- This length of fuselage links a drone's middle body to its tail and carries two radio antennas.
- Datum: the front joint on the thrust line. Distances are in mm.
- Front joint: outline 119 wide, from 95 below to 25 above the thrust line.
- Rear joint: 232 aft, 84 wide, from 76 below to 20 above.
- Both joints take a bonded ring, 9 deep, that must stop at a fixed depth.
- Antennas: one SMA bulkhead socket each side, 67 aft, 6 up, with its seat 48 from the centreline. The socket goes in from inside, has an 8 mm hexagon and an 11 mm thread, and mustn't turn when the antenna is screwed on.
- Tail load: 34 N up or down, 460 aft.
- Cooling air from about 30 W of electronics must leave here. Servo leads run through.
- Yearly need: 3.

The tail load bends the front joint with 34 N × 0.46 m = 16 N m. A 0.9 mm wall on a section of about 59 mm radius has a modulus near π × 59² × 0.9 = 9,800 mm³, so the stress is only about 1.6 MPa. A thin shell of sintered PA12 is therefore enough. It is printed standing on its front joint.

At each end the wall is recessed for the ring and finishes in a 1.2 mm shoulder, which stops the ring at its depth.

A thin curved skin is a poor seat for an antenna. Each socket gets a 15 mm boss with a flat outer face and a 3 mm wall. Behind that wall, an 8.3 mm hexagonal pocket holds the socket against turning, so one spanner outside is enough. The wall leaves 8 mm of thread for nut and antenna.

Four belly slots, each 5 × 18 mm, let the warm air out.

The part in CadQuery (millimetres):

```python
"""Rear section, in the aircraft's own frame: x to the left, y aft, z up from the thrust line. The front joint lies at y = 288."""

import math
import cadquery as cq

WALL = 0.9  # fuselage
FIT = 0.3  # play of the socket's hexagon in its pocket
LEAD_IN = 0.4
POD = [
    (-472, 0, -57, -57, -57, 2, 2),
    (-468, 13, -72, -39, -56, 2, 2),
    (-454, 27, -86, -18, -53, 2.1, 2.1),
    (-430, 40, -97, -3, -51, 2.2, 2.2),
    (-390, 53, -105, 10, -49, 2.3, 2.3),
    (-330, 63, -110, 19, -47, 2.4, 2.5),
    (-260, 68, -112, 24, -45, 2.4, 2.6),
    (-180, 70, -112, 27, -43, 2.4, 2.6),
    (-50, 70, -109, 31, -41, 2.5, 2.6),
    (100, 68, -104, 29, -39, 3.3, 2.6),
    (230, 63, -98, 26, -37, 3, 2.6),
    (360, 55, -91, 23, -34, 2.6, 2.5),
    (460, 47, -83, 21, -31, 2.4, 2.4),
    (580, 37, -68, 18, -27, 2.3, 2.3),
    (700, 27, -50, 14, -23, 2.3, 2.3),
    (780, 20, -41, 10, -21, 2.3, 2.3),
    (840, 13, -36, 2, -20, 2.2, 2.2),
    (862, 6, -31, -10, -21, 2, 2),
]
JOINTS = (-91, 288, 520)  # where the sections meet
FORMER_REACH = 9
FORMER_SEAT, SHOULDER = 1, 1.2  # wall of the sections round it, and the shoulder that it stops on
AIR_OUTLET = 440
AERIAL = (48, 355, 6)  # seat of the rod antennas
AERIAL_WALL = 3


def between(rows, run, s):
    """The row at s, on curves through rows that stand at the places run. They never overshoot a row."""
    k = max(i for i in range(len(rows) - 1) if run[i] <= s)
    step, sizes = run[k + 1] - run[k], []
    t = (s - run[k]) / step
    for column in zip(*rows):
        rates = [(b - a) / (q - p) for a, b, p, q in zip(column, column[1:], run, run[1:])]
        slopes = [rates[0], *(2 * a * b / (a + b) if a * b > 0 else 0 for a, b in zip(rates, rates[1:])), rates[-1]]
        sizes.append((1 + 2 * t) * (1 - t) ** 2 * column[k] + t * t * (3 - 2 * t) * column[k + 1] + t * (1 - t) * step * ((1 - t) * slopes[k] - t * slopes[k + 1]))
    return sizes


def pod_row(y):
    """The fuselage's sizes at y, on a curve that rounds the nose."""
    return between(POD, [math.sqrt(row[0] - POD[0][0]) for row in POD], math.sqrt(y - POD[0][0]))[1:]


def pod_section(y, wall, moved_to=None, within=None):
    """The fuselage's outline at y, less a wall, and no larger than at the station within."""
    (half, belly, back, widest, above, below), other = pod_row(y), pod_row(within or y)
    half, belly, back = min(half, other[0]), max(belly, other[1]), min(back, other[2])
    inset = [wall * math.hypot(1, b - a) for a, b in zip(pod_row(y - 0.5), pod_row(y + 0.5))]
    points = []
    for k in range(24):
        s, c = math.sin((k + 0.5) * math.pi / 12), -math.cos((k + 0.5) * math.pi / 12)
        high, n = (back - widest - inset[2], above) if c > 0 else (widest - belly - inset[1], below)
        r = (abs(s) ** n + abs(c) ** n) ** (-1 / n)
        points.append(cq.Vector((half - inset[0]) * r * s, moved_to or y, widest + high * r * c))
    return cq.Wire.assembleEdges([cq.Edge.makeSpline(points, periodic=True, parameters=list(range(25)))])


def pod(y0, y1, wall=0):
    """The fuselage between two stations; with a wall, the room inside it."""
    a, b = ((y - POD[0][0]) ** 0.7 for y in (y0, y1))  # the sections lie closer toward the nose
    count = max(12, round((b - a) * 0.4))
    return cq.Solid.makeLoft([pod_section(POD[0][0] + (a + (b - a) * k / count) ** (1 / 0.7), wall) for k in range(count + 1)])


def lap_section(y, way, wall, past=0):
    """The outline at the end of a former, aft (way 1) or ahead of the joint at y. It passes the mouth at y."""
    far = y + way * FORMER_REACH
    return pod_section(far, wall, far + way * past, within=y)


def former_seat(y, way):
    """The room for a former in the section that lies that way from the joint at y, and the throat of its shoulder."""
    throat = cq.Solid.extrudeLinear(lap_section(y, way, FORMER_SEAT + SHOULDER, -0.5), [], cq.Vector(0, way * (SHOULDER + 1.5), 0))
    return [cq.Solid.makeLoft([pod_section(y, FORMER_SEAT, y - way * 0.2), lap_section(y, way, FORMER_SEAT, 0.1)], True), throat]


def behind_seat(y, way):
    return y + way * (FORMER_REACH + SHOULDER + 0.3)


start, end = JOINTS[1:]
room = pod(behind_seat(start, 1), behind_seat(end, -1), WALL)
rear = cq.Workplane(obj=pod(start, end).cut(room, *former_seat(start, 1), *former_seat(end, -1)))

seat_plane = cq.Workplane("YZ", origin=AERIAL)
pad = seat_plane.circle(7.5).extrude(-12)
recess = seat_plane.circle(6.5).extrude(10)
# keeps the socket's hexagon from turning
pocket = seat_plane.workplane(offset=-AERIAL_WALL).polygon(6, (8 + FIT) / math.cos(math.pi / 6)).extrude(-15)
# SMA bulkhead, with a lead-in at its mouth
bulkhead = (
    cq.Workplane("XY", origin=AERIAL)
    .polyline([
        (-AERIAL_WALL - 0.1, 0),
        (-AERIAL_WALL - 0.1, 6.5 / 2 + LEAD_IN + 0.1),
        (-AERIAL_WALL + LEAD_IN, 6.5 / 2),
        (1, 6.5 / 2),
        (1, 0),
    ])
    .close()
    .revolve(360, (0, 0, 0), (1, 0, 0))
)
rear = rear.union(pad).union(pad.mirror("YZ"))
for tool in (recess, pocket, bulkhead):
    rear = rear.cut(tool).cut(tool.mirror("YZ"))

belly_slots = (
    cq.Workplane("XY", origin=(0, AIR_OUTLET, pod_row(AIR_OUTLET)[1] - 10))
    .pushPoints([(x, 0) for x in (-13, -5, 5, 13)])
    .rect(5, 18)
    .extrude(19)
)
rear = rear.cut(belly_slots)

result = rear
```
